The right flank of a robot's upper hull has an opening that needs a panel with the operator's controls. It must keep out hose spray.

The opening is 456 mm wide and 106 high. Posts 42 mm wide stand at its ends; a 15 mm plate lies below and a 12 mm plate above, and all their outer faces are flush.

These fittings go in:
- emergency stop, 22.3 mm hole, inside a guard ring of 84 mm outside diameter with three M4 threads on a 75 mm circle
- rotary switch, 22.3 mm hole, 36 mm bezel
- start button, 16.2 mm hole, 21 mm head
- service and charging sockets, 24 mm holes, 50 mm flanges, four M3 screws each at ±14 mm

Gloved hands use them, and the stop must be found first. Ten panels a year.

The stop has to be found without looking, so it sits in the exact centre with its guard. Switch, start button and service socket are grouped to its left, and the charging socket stands alone on the right. The closest heads and flanges are 5 mm apart.

The panel is 4 mm 6061-T6, laser-cut to 494 × 114 mm. It laps 19 mm onto each post and 4 mm onto the plates above and below, which gives sealant a land all round. Six M5 screws go into the posts.

At 4 mm the sheet takes eight turns of an M3 thread, so the sockets screw straight into it without nuts behind. The guard's three screws come from inside, where nobody can loosen them. Shallow lines, 0.8 mm deep, are milled into the face, and its edges are broken by 0.4 mm. The upper lines start with a slanted piece, the lower ones without. On the left, such a piece would run 4 mm under the service socket's flange and end 1.6 mm from one of its screw threads, which leaves too little land to seal against spray. The level line starts 32 mm from the socket's centre; less 25 for the flange and 2 for half the line with its broken edge, it clears the flange by 5 mm. The right one matches it.

CAD program (FreeCAD, mm):

```python
"""Control panel."""

import math
import FreeCAD as App
import Part
from FreeCAD import Vector

METRIC = {3: (0.5, 3.4, 5.5, 5.7, 1.65, 2.5), 4: (0.7, 4.5, 7, 7.6, 2.2, 3), 5: (0.8, 5.5, 8.5, 9.5, 2.75, 4),
          6: (1, 6.6, 10, 10.5, 3.3, 5), 8: (1.25, 9, 13, 14, 4.4, 6), 10: (1.5, 11, 16, 17.5, 5.5, 8),
          12: (1.75, 13.5, 18, 21, 6.6, 10)}
EDGE_BREAK = 0.4
LINE_W = 3.2
LINE_DEPTH = 0.8
PANEL = (494, 114)
PANEL_T = 4
PANEL_SCREWS = [(x, y) for x in (-240, 240) for y in (-37, 0, 37)]
GUARD_SCREW_R = 37.5
START_AT, SWITCH_AT, SERVICE_AT, CHARGE_AT = (-56, 22), (-92, 26), (-92, -22), (85, 16)
SOCKET_HOLE = 24
SOCKET_SCREWS = 28
PANEL_LINES = [((126, 13), (132, 6)), ((132, 6), (205, 6)), ((205, 6), (216, 23)), ((216, 23), (229, 23)), ((117, -42), (190, -42))]  # the last stays clear of the service socket's flange
QUADRANTS = [(1, 1), (-1, 1), (-1, -1), (1, -1)]


def polar(r, degrees):
    return r * math.cos(math.radians(degrees)), r * math.sin(math.radians(degrees))


def circle_of(r, count, start=0):
    return [polar(r, start + 360 * k / count) for k in range(count)]


def four(x, y):
    return [(a * x, b * y) for a, b in QUADRANTS]


def around(centre, points):
    return [(centre[0] + x, centre[1] + y) for x, y in points]


def drilled(plate, points, d):
    return plate.cut([Part.makeCylinder(d / 2, PANEL_T, Vector(x, y, 0)) for x, y in points])


def tapped(plate, points, m):
    """A thread at its major diameter."""
    return drilled(plate, points, m)


def clearance(plate, points, m):
    """ISO 273 medium hole."""
    return drilled(plate, points, METRIC[m][1])


def break_edges(plate):
    """Chamfer the edges of a plate's lower and upper face."""
    edges = [e for e in plate.Edges
             if abs(e.CenterOfMass.z) < 1e-6 or abs(e.CenterOfMass.z - PANEL_T) < 1e-6]
    return plate.makeChamfer(EDGE_BREAK, edges)


def centred(size, r):
    plate = Part.makeBox(size[0], size[1], PANEL_T, Vector(-size[0] / 2, -size[1] / 2, 0))
    corners = [e for e in plate.Edges if abs(e.CenterOfMass.z - PANEL_T / 2) < 1e-6]
    return plate.makeFillet(r, corners)


def strokes(lines, width, z, depth):
    """Round-ended slots, each from one point to another."""
    slots = []
    for a, b in lines:
        a, b = Vector(a[0], a[1], z), Vector(b[0], b[1], z)
        along = (b - a).normalize() * (width / 2)
        side = Vector(-along.y, along.x, 0)
        outline = Part.Wire([
            Part.LineSegment(a - side, b - side).toShape(),
            Part.Arc(b - side, b + along, b + side).toShape(),
            Part.LineSegment(b + side, a + side).toShape(),
            Part.Arc(a + side, a - along, a - side).toShape(),
        ])
        slots.append(Part.Face(outline).extrude(Vector(0, 0, depth)))
    return slots[0].multiFuse(slots[1:]).removeSplitter()


PANEL_GROOVES = [((h * a[0], a[1]), (h * b[0], b[1])) for h in (1, -1) for a, b in PANEL_LINES]


def panel_plate():
    plate = centred(PANEL, 4)
    plate = plate.cut(strokes(PANEL_GROOVES, LINE_W, PANEL_T - LINE_DEPTH, LINE_DEPTH)).removeSplitter()
    plate = break_edges(plate)
    return clearance(plate, PANEL_SCREWS, 5)


GUARD_HOLES = circle_of(GUARD_SCREW_R, 3, 90)
SOCKET_HOLES = four(SOCKET_SCREWS / 2, SOCKET_SCREWS / 2)

panel = panel_plate()
panel = drilled(panel, [(0, 0), SWITCH_AT], 22.3)  # IEC 60947-5-1
panel = drilled(panel, [START_AT], 16.2)
panel = drilled(panel, [SERVICE_AT, CHARGE_AT], SOCKET_HOLE)
panel = tapped(panel, around(SERVICE_AT, SOCKET_HOLES) + around(CHARGE_AT, SOCKET_HOLES), 3)
panel = clearance(panel, GUARD_HOLES, 4)

result = panel
Part.show(result)
```
